A servo's second reduction wheel has to turn round a fixed post instead of above it. Datum: wheel axis, z=0 at the underside of the teeth.

The post is 7.2 mm across up to z=1.0, then 4.9 up to z=2.3, with a 4.0 bush on top to z=2.6. The driver has 12 teeth, module 0.3, 20°, shift +0.4, at 9 mm centres, reaching from z=-0.4 to 1.6. We need 48 teeth. Our wheel drives a 14-tooth steel pinion, module 0.3, 20°, shift +0.3, on the same axis; its teeth are turned down to 4.4 mm from z=2.7 to 5.0, where its full teeth begin. Another pinion, Ø6.3, turns at the 9 mm centre from z=1.9 upward. Torque is 0.16 N m at stall, about 1,100 rpm. It runs in grease. We build 20,000 servos a year, one wheel each.

The teeth must sit low, beside the post, while the pinion sits above it. That makes the wheel a hat: a toothed brim 1.5 mm thick, a wall, and a crown that holds the pinion.

The bore is 7.8 mm, 0.3 clear of the post all round, and 3.0 deep, so the crown passes 0.4 above the bush. The outside is 9.6 mm, which leaves a 0.9 wall and about 1 mm to the neighbouring pinion.

Tooth force is 160 / 7.2 = 22 N, and contact stress about 1,100 MPa. That is too much for brass, but toughened 42CrMo4 takes it without hardening afterwards, so the thin hat isn't distorted. It is turned from bar, and the teeth are hobbed.

The crown is 2.0 mm thick and broached to the pinion's 14 turned-down teeth, 0.015 mm tight on their tips. The teeth carry the torque and the press only centres and holds. I take 0.05 mm off each wheel tooth so that this fast mesh runs free.

CAD program (CadQuery, mm):

```python
"""Second wheel. Shaped like a hat, to turn round the fixed post."""

from math import acos, cos, degrees, pi, radians, sin, tan
import cadquery as cq

BACKLASH = 0.01
FAST_BACKLASH = 0.05  # taken off each tooth of this fast wheel, whose play hardly reaches the output


class Gear:
    def __init__(self, module, teeth, shift, backlash=BACKLASH):
        self.module = module
        self.teeth = teeth
        self.shift = shift
        self.backlash = backlash


PRESSURE_ANGLE = 20
WHEEL_2 = Gear(0.3, 48, -0.4, FAST_BACKLASH)
PINION_2 = Gear(0.3, 14, 0.3)
WHEEL_2_T = 1.5
STUB_2_D = 4.4
STUB_PRESS = 0.015
HAT_D, HAT_BORE_D, HAT_H, HAT_TOP_T = 9.6, 7.8, 5.0, 2.0
EDGE = 0.15  # lead-in on small turned parts


def tip_d(gear):
    return gear.module * (gear.teeth + 2 + 2 * gear.shift)


def root_d(gear):
    return gear.module * (gear.teeth - 2.5 + 2 * gear.shift)


def base_d(gear):
    return gear.module * gear.teeth * cos(radians(PRESSURE_ANGLE))


def half_tooth(gear, d, backlash):
    """Half the angle that an involute tooth takes up on the diameter d."""
    pitch_d, angle = gear.module * gear.teeth, radians(PRESSURE_ANGLE)
    thickness = gear.module * (pi / 2 + 2 * gear.shift * tan(angle)) - backlash
    roll = acos(min(1, pitch_d * cos(angle) / d))
    return degrees(thickness / pitch_d + tan(angle) - angle - tan(roll) + roll)


def polar(d, angle):
    return (d / 2 * cos(radians(angle)), d / 2 * sin(radians(angle)))


def teeth(gear):
    """The outline of a spur gear, with a tooth on +x."""
    outside, inside, step = tip_d(gear), root_d(gear), 360 / gear.teeth
    flank = [(d, half_tooth(gear, d, gear.backlash)) for d in (inside, (inside + outside) / 2, outside)]
    outline = cq.Workplane("XY").moveTo(*polar(inside, -flank[0][1]))
    for at in (k * step for k in range(gear.teeth)):
        rise, fall = ([polar(d, at + side * half) for d, half in flank] for side in (-1, 1))
        outline = (
            outline.threePointArc(rise[1], rise[2])
            .threePointArc(polar(outside, at), fall[2])
            .threePointArc(fall[1], fall[0])
            .threePointArc(polar(inside, at + step / 2), polar(inside, at + step - flank[0][1]))
        )
    return outline.close()


def stub_socket(pinion, stub_d):
    """Corners of the broached hole that grips a pinion's turned-down teeth by their tips. Its keys end on the base circle, clear of the fillets that the hob leaves."""
    inside, outside = base_d(pinion), stub_d - STUB_PRESS
    flank = [(d, half_tooth(pinion, d, 0)) for d in (inside, (inside + outside) / 2, outside)]
    tooth = [(d, -half) for d, half in flank] + [(outside, 0)] + flank[::-1]
    return [polar(d, k * 360 / pinion.teeth + half) for k in range(pinion.teeth) for d, half in tooth]


def wheel_socket(pinion, stub_d, length):
    """The broached hole; the floors of its grooves lie on one circle, which centres the wheel."""
    bore = cq.Workplane("XY").circle((stub_d - STUB_PRESS) / 2).extrude(length)
    return cq.Workplane("XY").polyline(stub_socket(pinion, stub_d + 0.1)).close().extrude(length).intersect(bore)


result = (
    cq.Workplane("XY")
    .circle(HAT_D / 2)
    .extrude(HAT_H)
    .faces(">Z")
    .edges()
    .chamfer(2 * EDGE)
    .union(teeth(WHEEL_2).extrude(WHEEL_2_T))
    .cut(cq.Workplane("XY").circle(HAT_BORE_D / 2).extrude(HAT_H - HAT_TOP_T))
    .cut(wheel_socket(PINION_2, STUB_2_D, HAT_H))
)
```
